The gripper's motor angle is read from a magnet on its rear shaft, and this part joins the two. The shaft is steel, 5 mm in diameter, and stands 4 mm out of the motor's rear face. The magnet is a disc 6 mm across and 2.5 thick, magnetised across its diameter. It has to face a sensor on a circuit board whose near side is 10 mm from the motor; leave about 3 mm between magnet and board for the chip and its air gap. Two hexagon posts stand 9.5 mm either side of the shaft and leave a free circle 13.8 mm across. The part turns at up to 1,080 rpm and must not rub on the motor or disturb the field. Both joints are bonded. 500 a year.

Steel around the magnet would draw its field away from the sensor, so the holder is brass, which also turns quickly from bar.

It is a double cup, 9 mm across and 6.5 long. One end takes 3.5 mm of the 4 mm shaft, which keeps the holder 0.5 mm off the motor. The other end is a pocket 2.5 mm deep, so the magnet ends flush. Its face is then 7 mm from the motor and 3 mm from the board.

Both bores are 0.05 mm over size for adhesive, with small lead-ins. A web 0.5 mm thick between them sets the depth of shaft and magnet and keeps the magnet off the steel. A 4 mm hole in the web lets air and spare adhesive out as the holder is pushed onto the shaft. The outside clears the posts by 2.4 mm.

The part in build123d (millimetres):

```python
"""Magnet holder. Brass keeps the magnet off the motor's steel shaft; z = 0 faces the motor."""

from build123d import *

LEAD_IN = 0.3
JOURNAL_D = 5
MAGNET_D, MAGNET_T = 6, 2.5
HOLDER_D, HOLDER_GRIP, HOLDER_WEB, HOLDER_HOLE_D, GLUE_GAP = 9, 3.5, 0.5, 4, 0.05
ON_BASE = (Align.CENTER, Align.CENTER, Align.MIN)
BELOW = (Align.CENTER, Align.CENTER, Align.MAX)
DOWN = (0, 0, -1)


def hole(d, depth, lead=0):
    """A hole down from each current location, with a 45 degree lead-in."""
    Cylinder(d / 2, depth, align=BELOW, mode=Mode.SUBTRACT)
    if lead:
        Cone(d / 2, d / 2 + lead, lead, align=BELOW, mode=Mode.SUBTRACT)


HOLDER_L = HOLDER_GRIP + HOLDER_WEB + MAGNET_T

with BuildPart() as holder:
    Cylinder(HOLDER_D / 2, HOLDER_L, align=ON_BASE)
    with Locations((0, 0, HOLDER_L)):
        hole(HOLDER_HOLE_D, HOLDER_L)
        hole(MAGNET_D + GLUE_GAP, MAGNET_T, LEAD_IN)
    with Locations(Plane((0, 0, 0), z_dir=DOWN)):
        hole(JOURNAL_D + GLUE_GAP, HOLDER_GRIP, LEAD_IN)

result = holder.part
```
